Where a drone's wing crosses its pod, the step ahead of the wing's nose needs a smooth cover, which also has to hold the satellite antenna's mast. From the wing's leading edge, measured aft and up, the pod's top ends at 6 mm ahead, with its crown 23 mm up; the mast is a 30 mm tube standing upright at 27 mm aft with its foot 28 mm up, its cable runs down its axis into a 10 mm hole in the wing, and the pod's fixed top lies 2 mm below the leading edge and must not be touched, as the wing comes off. Expect 5 N sideways at the antenna, 130 mm above the mast's foot, with rain and -20 to 45 °C, on 40 aircraft a year.

The cover blends a double-curved pod into a wing's nose and carries a round socket. No sheet process gives that in one piece, so it is printed in PA12 powder with the socket upright.

The body continues the pod's surface for 33 mm, from the hatch line to the mast's axis, and its underside is cut to the wing's nose as a glue face. It ends 0.5 mm above the pod's fixed top, so it lifts away with the wing.

The mast stands in a socket 14 mm deep and 30.2 mm wide, with a 2.4 mm wall. The side load of 5 N acts about 116 mm above the socket's rim, which makes 0.6 N m. The glued wall of π × 30 × 14 = 1,300 mm² holds that easily. An 8 mm hole in the socket's floor passes the cable and leaves a ledge for the tube to stand on.

CAD program (build123d, mm):

```python
"""Wing fairing. Blends the pod into the wing's nose, and holds the mast.

x points aft, y to the right wing, z up. The origin is the aircraft's: the wing's leading edge lies at x = -65, z = 424.
"""

import math
from build123d import *

BOND = 0.18  # glue line
SEAT = 0.08  # gap between the fairing's glue face and the wing
CENTRE_SKIN = 0.5
NOSE_R, NOSE_LAP, SKIN_START = 10, 12, 2  # the leading edge's legs and the skins' front edges, from the end of the nose radius
CHIN_SLOPE, CHIN_R, KINK_R, WALL_R, WALL_SHORT = 10, 25, 12, 1.4, 2.5
WING_TOP = [(30, 26, 19, 30), (17, 48, 28, 60), (8, 72, 41, 120), (1, 114, 62, 250)]  # slope of a flat, its end at root and tip, the radius behind it
BACK_SLOPE, BACK_R, REAR_SLOPE, RIB_TAIL = -4.5, 250, -8.5, 36  # the top's last two flats; how far the centre ribs pass the box
HINGE_HALF = 9  # half the thickness of wing, tailplane and fins at their rear wall
FLANK = 0.028  # slope of their flat flanks
HINGE_GAP = 10
FLAP_CHORD = 60
EDGE_HALF = 1.25
WING_X = -65
WING_Z = 424
ROOT_BOX = 300
MAST_X = -38
MAST_D = 30
MAST_FOOT = 452
NOSE_X, NOSE_Z, NOSE_JOINT, FULL_X, HATCH_END, TAPER_X, POD_END = -708, 278, -560, -395, -71, 220, 297
BELLY_Z, SEAM_Z, TOP_Z, POD_HALF, END_HALF, POD_CORNER, POD_DRAFT = 236, 358, 447, 110, 100, 36, 3
UP, DOWN = (Align.CENTER, Align.CENTER, Align.MIN), (Align.CENTER, Align.CENTER, Align.MAX)
CUT = Mode.SUBTRACT


def sin(a):
    return math.sin(math.radians(a))


def cos(a):
    return math.cos(math.radians(a))


def tan(a):
    return math.tan(math.radians(a))


def across(y, x=0):
    """A rib's plane at y: u runs aft from x, v up."""
    return Plane((x, y, 0), x_dir=(1, 0, 0), z_dir=(0, -1, 0))


def outline(runs):
    """A face inside a closed chain of runs: two points are a line, three an arc, four a Bezier curve."""
    kinds = {2: Edge.make_line, 3: Edge.make_three_point_arc, 4: Edge.make_bezier}
    return Face(Wire([kinds[len(run)](*run) for run in runs]))


def headings(line):
    return [Vector(b[0] - a[0], b[1] - a[1]).normalized() for a, b in zip(line, line[1:])]


def inward(heading):
    return Vector(heading.Y, -heading.X)


def set_in(line, inset):
    """The line that lies inset further in."""
    ways, rows = headings(line), []
    for (x, z, r), a, b in zip(line, ways[:1] + ways, ways + ways[-1:]):
        shift = (inward(a) + inward(b)) * inset / (1 + a.dot(b))
        rows.append((x + shift.X, z + shift.Y, r and max(r + inset * math.copysign(1, a.cross(b).Z), 0)))
    return rows


def rolled(line):
    """The flats and arcs along a line."""
    ways, runs, here = headings(line), [], Vector(line[0][:2])
    for (x, z, r), a, b in zip(line[1:], ways, ways[1:]):
        reach = math.copysign(r, -a.cross(b).Z)
        centre = Vector(x, z) - a * r * tan(a.get_angle(b) / 2) + inward(a) * reach
        arc = [centre - inward(way) * reach for way in (a, (a + b).normalized(), b)]
        runs += [[here, arc[0]]] + [arc] * bool(r)
        here = arc[-1]
    return runs + [[here, Vector(line[-1][:2])]]


def meet(a, slope_a, b, slope_b):
    """Where the flats through two points cross."""
    x = (b[1] - a[1] + a[0] * tan(slope_a) - b[0] * tan(slope_b)) / (tan(slope_a) - tan(slope_b))
    return x, a[1] + (x - a[0]) * tan(slope_a)


def behind_nose(slope, along):
    """A point of the flat that leaves the nose at this slope: above the chord if it rises."""
    return NOSE_R * (1 - abs(sin(slope))) + along * cos(slope), math.copysign(NOSE_R * cos(slope), slope) + along * sin(slope), 0


class Foil:
    """A section of flats and rolled corners with its nose at the origin. Share: how far out along the wing's taper; without it the section is symmetric."""

    def __init__(self, box, skin, share=None, sweep=0):
        self.box, self.skin, self.lap, self.sweep = box, skin, skin + BOND, sweep
        self.flank = math.degrees(math.atan(FLANK * cos(sweep)))
        self.chin = meet(behind_nose(-CHIN_SLOPE, 0), -CHIN_SLOPE, (box, -HINGE_HALF), self.flank) + (CHIN_R,)
        self.rise, self.top = CHIN_SLOPE, [(self.chin[0], -self.chin[1], CHIN_R)]
        if share is not None:
            self.rise, self.top = WING_TOP[0][0], [behind_nose(WING_TOP[0][0], 0)]
            for slope, root, tip, r in WING_TOP:
                x = root + (tip - root) * share
                self.top.append((x, self.top[-1][1] + (x - self.top[-1][0]) * tan(slope), r))
            self.top = self.top[1:] + [meet(self.top[-1], BACK_SLOPE, (box, HINGE_HALF), REAR_SLOPE) + (BACK_R,)]
        self.nose = meet(behind_nose(self.rise, 0), self.rise, self.chin, -CHIN_SLOPE) + (NOSE_R,)

    def wall(self, ahead=0):
        """Foot and top of the rear wall, or of a wall ahead of it."""
        x, (a, b, _) = self.box - ahead, self.top[-1]
        return (x, -HINGE_HALF - ahead * tan(self.flank), WALL_R), (x, HINGE_HALF + ahead * (b - HINGE_HALF) / (self.box - a), WALL_R)

    def closed(self, under, over, inset=0, long=1, fat=1):
        """The face inside the section, whose rear the corners under and over give."""
        middle = (under[0][0], 0, 0)
        runs = rolled(set_in([middle, *under, self.chin, self.nose, *self.top, *over, middle], inset))
        return outline([[(p.X * long, p.Y * fat) for p in run] for run in [[runs[-1][0], runs[0][1]], *runs[1:-1]]])

    def inside(self, wall=0, **how):
        """A rib's outline, or the room within a spigot's wall."""
        foot, top = self.wall(self.lap)
        return self.closed([foot], [top], self.lap + wall, **how)

    def whole(self, **how):
        """The outside, carried on to the trailing edge of the control surface."""
        edge = self.box + (HINGE_GAP + FLAP_CHORD) / cos(self.sweep)
        return self.closed([(edge, -EDGE_HALF, 0), (self.box, -HINGE_HALF, 0)], [(self.box, HINGE_HALF, 0), (edge, EDGE_HALF, 0)], **how)

    def upper_rear(self):
        return [self.wall()[1], (self.box, WALL_SHORT - HINGE_HALF, 0)]

    def lower_rear(self):
        return [(self.box - self.lap, HINGE_HALF - WALL_SHORT, 0), self.wall(self.lap)[0]]

    def nose_line(self, leg=NOSE_LAP):
        return set_in([behind_nose(-CHIN_SLOPE, leg), self.nose, behind_nose(self.rise, leg)], -self.lap)

    def line(self, side):
        """The outside of the upper skin (1), the lower (-1), or the leading edge (0), which laps over both. The rear wall is two flanges, lapped."""
        if side > 0:
            return [behind_nose(self.rise, SKIN_START), *self.top, *self.upper_rear()]
        return [*self.lower_rear(), self.chin, behind_nose(-CHIN_SLOPE, SKIN_START)] if side else self.nose_line()

    def band(self, side):
        outer, inner = rolled(self.line(side)), rolled(set_in(self.line(side), self.skin))
        return outline([*outer, [outer[-1][-1], inner[-1][-1]], *[run[::-1] for run in inner[::-1]], [inner[0][0], outer[0][0]]])

    def on_skin(self, side, x, y):
        """The plane of a skin at a point of the plan."""
        line = self.line(side)
        (a, b), way = next((row[:2], way) for row, after, way in zip(line, line[1:], headings(line)) if (row[0] - x) * (after[0] - x) < 0)
        return Plane((x, y, b + (x - a) * way.Y / way.X), x_dir=(way.X, 0, way.Y), z_dir=(-way.Y, 0, way.X))


class CentreFoil(Foil):
    """It has no control surface: its skins run on, and lap at the trailing edge."""

    def edge(self, side):
        half = self.skin + BOND / 2
        return [(self.box + (HINGE_HALF - half) / tan(-REAR_SLOPE), side * half, KINK_R), (self.box + HINGE_GAP + FLAP_CHORD, side * half, 0)]

    def upper_rear(self):
        return self.edge(1)

    def lower_rear(self):
        return [*self.edge(-1)[::-1], (self.box, -HINGE_HALF, KINK_R)]

    def inside(self):
        x, half = self.box + RIB_TAIL, HINGE_HALF + RIB_TAIL * tan(REAR_SLOPE)
        return self.closed([(x, -half, 0), self.lower_rear()[-1]], [(x, half, 0)], self.lap)

    def seat(self):
        """Two sections, SEAT outside the wing's skins and its leading edge, that cut the fairing's underside."""
        runs = rolled(set_in(self.nose_line(NOSE_LAP + 0.5), -SEAT))
        return [self.closed(self.lower_rear(), self.upper_rear(), -SEAT), outline([*runs, [runs[-1][-1], runs[0][0]]])]


CENTRE_FOIL = CentreFoil(ROOT_BOX, CENTRE_SKIN, 0)


def straight_body(y0, y1, face):
    return Solid.extrude(across(y0) * face, (0, y1 - y0, 0))


def pod_station(x, inset=0):
    """Half width, belly, seam and top of the pod at x."""
    def swell(until, power):
        run = min((x - NOSE_X - inset) / (until - NOSE_X - inset), 1)
        return (1 - (1 - run) ** power) ** (1 / power)
    taper = (POD_HALF - END_HALF) * (max(x - TAPER_X, 0) / (POD_END - TAPER_X)) ** 2
    return ((POD_HALF - inset) * swell(FULL_X, 2) - taper, NOSE_Z - (NOSE_Z - BELLY_Z - inset) * swell(NOSE_JOINT - 5, 2),
            NOSE_Z + (SEAM_Z - NOSE_Z) * swell(NOSE_JOINT - 5, 1.5), NOSE_Z + (TOP_Z - NOSE_Z - inset) * swell(FULL_X, 1.9))


def hull(half, belly, seam, top, inset=0, side=0, skirt=0):
    """A section with flat belly, round bilges, drafted sides and an elliptic top; or only what lies above (side 1) or below the seam (-1)."""
    r = POD_CORNER * math.tanh(0.8 * (half + inset) / POD_CORNER) - inset if half > 20 else 0.7 * half
    flat = half - (seam - belly) * tan(POD_DRAFT) - r * tan(45 - POD_DRAFT / 2)
    bilge = [(flat + r * sin(a), belly + r - r * cos(a)) for a in (0, 45, 90 - POD_DRAFT)]
    lower = [bilge, [bilge[-1], (half, seam)]]
    upper = [[(half, seam), (half, seam + 0.55 * (top - seam)), (0.55 * half, top), (0, top)]]
    lip = (half + skirt * tan(POD_DRAFT), seam - side * skirt)
    right = {0: lower + upper, -1: lower + [[(half, seam), lip]] * bool(skirt), 1: [[lip, (half, seam)]] * bool(skirt) + upper}[side]
    left = [[(-y, z) for y, z in run[::-1]] for run in right[::-1]]
    roof = [[right[-1][-1], left[0][0]]] if side < 0 else []
    return outline(right + roof + left + [[left[-1][-1], right[0][0]]])


def pod_section(x, inset=0, **how):
    return Plane.YZ.offset(x) * hull(*pod_station(x, inset), inset, **how)


def pod_body(x0, x1, inset=0, **how):
    """The pod between two stations: lofted where it tapers, straight between."""
    ends = [x0, *(x for x in (FULL_X, TAPER_X) if x0 < x < x1), x1]
    with BuildPart() as body:
        for a, b in zip(ends, ends[1:]):
            if a >= FULL_X and b <= TAPER_X:
                extrude(pod_section(a, inset, **how), amount=b - a, dir=(1, 0, 0))
            else:
                loft([pod_section(a + (b - a) * k / 5, inset, **how) for k in range(6)])
    return body.part


WING = Pos(WING_X, 0, WING_Z)


def wing_seat(y0, y1):
    return [WING * straight_body(y0, y1, face) for face in CENTRE_FOIL.seat()]


with BuildPart() as fairing:
    add(pod_body(HATCH_END, MAST_X, side=1))
    with Locations((0, 0, WING_Z - 1.5)):
        Box(400, 400, 100, align=DOWN, mode=CUT)
    with Locations((MAST_X, 0, WING_Z)):
        Cylinder(MAST_D / 2 + 2.5, MAST_FOOT + 14 - WING_Z, align=UP)
    add(wing_seat(-140, 140), mode=CUT)
    with Locations((MAST_X, 0, MAST_FOOT)):
        Cylinder(MAST_D / 2 + 0.1, 20, align=UP, mode=CUT)
        Cylinder(4, 40, mode=CUT)

result = fairing.part
```
